- Locks a row of roller axles into their open slots, and gives the cover plates above them something to be screwed to.
- The slots are in upright steel plates. Each faces another 12 mm away or, in one place of three, a wall 14 mm away. Cover plates 4 mm thick lie on their top edges.
- Axles: 8 mm across, axes 13 mm below those edges, tips reaching to within 2 to 4 mm of the middle of the gap. Along the gap they lie up to 467.5 mm from the middle, except for up to two corner axles, whose tips lie at 499 mm. The rollers' tubes are 20 mm across and run under the covers.
- Three lugs stand in the gap, 8 mm below the edges, with M4 threads at −345, −15 and +345 mm from the middle.
- Cover screws: M4 × 12, countersunk, at ±55.5, ±109.5, ±220.5, ±274.5, ±385.5 and ±439.5 mm.
- Belts pull the axles down. Only a jolt or a tilt in transport lifts them, and no roller weighs over 1.5 kg.
- It comes off whenever a roller is changed. 90 a year.

One bar does both jobs. It is flat steel of 10 × 8 mm, 940 mm long, and lies on the lugs with its top level with the plates' edges. The covers then rest on both. Its underside is 1 mm above the axles, so they can't leave their slots, yet nothing clamps them. It doesn't reach the corner axles, whose tips lie 29 mm beyond its end. Those are kept in by the covers, which stop the tubes after 3 mm, while an axle must rise 17 mm to leave its slot. At 10 mm wide it reaches over the tips and keeps 1 mm to each slotted plate.

The twelve cover screws reach 8 mm below their 4 mm plates. M4 threads right through the bar use all of that, and no screw touches an axle.

Its own three screws must not stand proud under the covers. Their heads sit in counterbores 7.5 mm across and 4.5 mm deep, which leave 1.25 mm of wall on each side and 3.5 mm underneath. The bar is sawn, and all holes are made in one set-up, so that the long row stays true. It is blackened.

The part in build123d (millimetres):

```python
"""Keel bar."""

from build123d import *

CLEAR = {3: 3.4, 4: 4.5, 5: 5.5, 6: 6.6, 8: 9, 12: 13.5}  # ISO 273 clearance holes
PLATES = 6
WHEEL_PITCH = 55
WHEEL_ROWS = 3
PLATE_PITCH = WHEEL_ROWS * WHEEL_PITCH
PLATE_SCREW_Y = 27
KEEL_BAR = (10, 940, 8)
KEEL_LUG_YS = (-345, -15, 345)
KEEL_HEAD_ROOM, KEEL_SINK = 7.5, 4.5  # counterbores for its own screws
DOWN = (Align.CENTER, Align.CENTER, Align.MAX)


def spaced(count, pitch, middle=0):
    return [middle + pitch * (k - (count - 1) / 2) for k in range(count)]


PLATE_SCREW_YS = [y + s * PLATE_SCREW_Y for y in spaced(PLATES, PLATE_PITCH) for s in (-1, 1)]

with BuildPart() as bar:
    Box(*KEEL_BAR, align=DOWN)
    with Locations(*((0, y) for y in PLATE_SCREW_YS)):
        Hole(2)
    with Locations(*((0, y) for y in KEEL_LUG_YS)):
        CounterBoreHole(CLEAR[4] / 2, KEEL_HEAD_ROOM / 2, KEEL_SINK)

result = bar.part
```
